- Front of a toy robot's trunk: hides the battery holder and gives children a face to decorate.
- Datum: middle of the top front edge, outer face. Distances run behind and below it.
- A metal roof, 20 mm wide, lies 3 mm below the top and starts 3.7 mm behind. It offers a place to fix the piece from 4.2 to 15.2 mm behind.
- The battery holder is 36 mm wide, starts 3.0 mm behind and stands on a deck 41.5 mm below.
- The rear cover, 44.8 mm wide outside, starts 15.5 mm behind at the same height. The joint between them should be closed at the sides.
- Shoulder servos start 24.9 mm behind, 19 mm off the middle, from 29.8 to 41 mm below.
- The piece comes off upward together with roof and rear cover.
- 200 a year, for dry rooms.

Three panels hang from one top: the face and two sides. I cut them as one blank from 1.5 mm corrugated card and fold them down with 1.5 mm inside radius. Masking tape holds the front corners, where the sides start 4 mm behind the front.

The piece is 48 mm wide, so its sides are 45 mm apart inside and slip over the rear cover with 0.1 mm each side. The top is 15.2 mm deep and stops 0.3 mm short of the cover's top. Foam tape, 1.5 mm thick, fixes it to the roof.

The face is 46 mm wide and ends 40 mm below the top; it passes 1.5 mm in front of the battery holder. The sides end at 41 mm, 0.5 mm above the deck's level.

Low down, the sides reach 24 mm back and stop 0.9 mm before the shoulder servos. They overlap the cover by up to 8.5 mm. Their rear edges slope in toward the shorter top.

The part in CadQuery (millimetres):

```python
"""Chest. Origin at the middle of the top front edge; the face and both sides fold down from the top."""

import cadquery as cq

CARD = 1.5  # E-flute corrugated card, drawn without its flutes
CARD_R = 1.5  # inside radius of a fold, over a former
FOLD = CARD + CARD_R
CHEST_W, CHEST_FACE_W, CHEST_H, CHEST_SIDE_H = 48, 46, 40, 41
CHEST_TOP_D, CHEST_SIDE_D, CHEST_KNEE = 15.2, 24, 27
CHEST_GAP = 1  # the sides start this far behind the front fold

x, start = CHEST_W / 2, FOLD + CHEST_GAP

# top and both sides
side_outline = (
    cq.Workplane("YZ")
    .polyline([
        (start, 0),
        (start, -CHEST_SIDE_H),
        (CHEST_SIDE_D, -CHEST_SIDE_H),
        (CHEST_SIDE_D, -CHEST_KNEE),
        (CHEST_TOP_D, -FOLD),
        (CHEST_TOP_D, 0),
    ])
    .close()
    .extrude(x, both=True)
)
sides = (
    cq.Workplane("XZ")
    .polyline([
        (x, -CHEST_SIDE_H),
        (x, 0),
        (-x, 0),
        (-x, -CHEST_SIDE_H),
        (-x + CARD, -CHEST_SIDE_H),
        (-x + CARD, -CARD),
        (x - CARD, -CARD),
        (x - CARD, -CHEST_SIDE_H),
    ])
    .close()
    .extrude(-CHEST_SIDE_D)
    .edges("|Y and >>Z[-2]").fillet(CARD_R)
    .edges("|Y and >Z").fillet(FOLD)
    .intersect(side_outline)
)

# top and front fold
front = (
    cq.Workplane("YZ")
    .moveTo(CHEST_TOP_D, 0)
    .lineTo(FOLD, 0)
    .tangentArcPoint((0, -FOLD), relative=False)
    .lineTo(0, -CHEST_H)
    .lineTo(CARD, -CHEST_H)
    .lineTo(CARD, -FOLD)
    .tangentArcPoint((FOLD, -CARD), relative=False)
    .lineTo(CHEST_TOP_D, -CARD)
    .close()
    .extrude(x - FOLD, both=True)
)

# the face, wider than its fold
face = (
    cq.Workplane("XY", origin=(0, 0, -CHEST_H))
    .box(CHEST_FACE_W, CARD, CHEST_H - FOLD, centered=(True, False, False))
)

result = sides.union(front).union(face)
```
